Two posts at each end of a sideboard stand on this floor member, which runs front to back and joins them into one leg. The posts' outer faces are 305 mm apart, flush with the member's ends, and the posts are cut from whatever section is chosen here; felt pads 35 mm wide, 30 mm long and 2 mm thick go under both ends, and the cabinet's end wall is 30 mm outward of the member's centreline, which nothing may pass. The loaded cabinet puts 540 N on each leg, and on an uneven floor the member may touch only at its middle; dragging adds 250 N sideways. Each year 40,000 are needed, for dry rooms.

Touching the floor only at mid-length is the worst case. Each post then presses down with 270 N, about 147 mm from the support, which makes 40 N·m. Steel tube of 40 × 10 × 1 mm laid flat has a section modulus of about 340 mm³ in that direction, so the stress is near 117 N/mm², half the 235 of S235 steel.

Laid flat, the tube gives the 35 mm pads a full seat and stays 10 mm low. It reaches 20 mm from its centreline, inside the 30 mm allowed. The 250 N sideways bends it in its stiff direction.

Both ends are mitred at 45°, with the long face of 305 mm on the floor side. Posts of the same tube meet the mitres without open ends or caps. The saw makes both cuts, the leg is welded in a jig, and powder coating follows so that it covers the welds.

CAD program (CadQuery, mm):

```python
"""Leg runner, drawn on end: length along Z, floor side facing -Y, origin at the middle of the tube."""

import cadquery as cq

LEG_L = 305
TUBE_W, TUBE_H, TUBE_R = 40, 10, 1.5
TUBE_WALL = 1
POST_Y = (LEG_L - TUBE_H) / 2  # from the middle of the leg

# Tube stock, overlong so that the mitres trim both ends
stock_l = LEG_L + 2 * TUBE_H
bore = (
    cq.Workplane("XY")
    .box(TUBE_W - 2 * TUBE_WALL, TUBE_H - 2 * TUBE_WALL, stock_l)
    .edges("|Z")
    .fillet(TUBE_R - TUBE_WALL)
)
tube = cq.Workplane("XY").box(TUBE_W, TUBE_H, stock_l).edges("|Z").fillet(TUBE_R).cut(bore)

# Side profile with a 45 degree mitre at each end
mitres = (
    cq.Workplane("YZ")
    .polyline([
        (-TUBE_H, -POST_Y - TUBE_H),
        (TUBE_H, -POST_Y + TUBE_H),
        (TUBE_H, POST_Y - TUBE_H),
        (-TUBE_H, POST_Y + TUBE_H),
    ])
    .close()
    .extrude(TUBE_W, both=True)
)

result = tube.intersect(mitres)
```
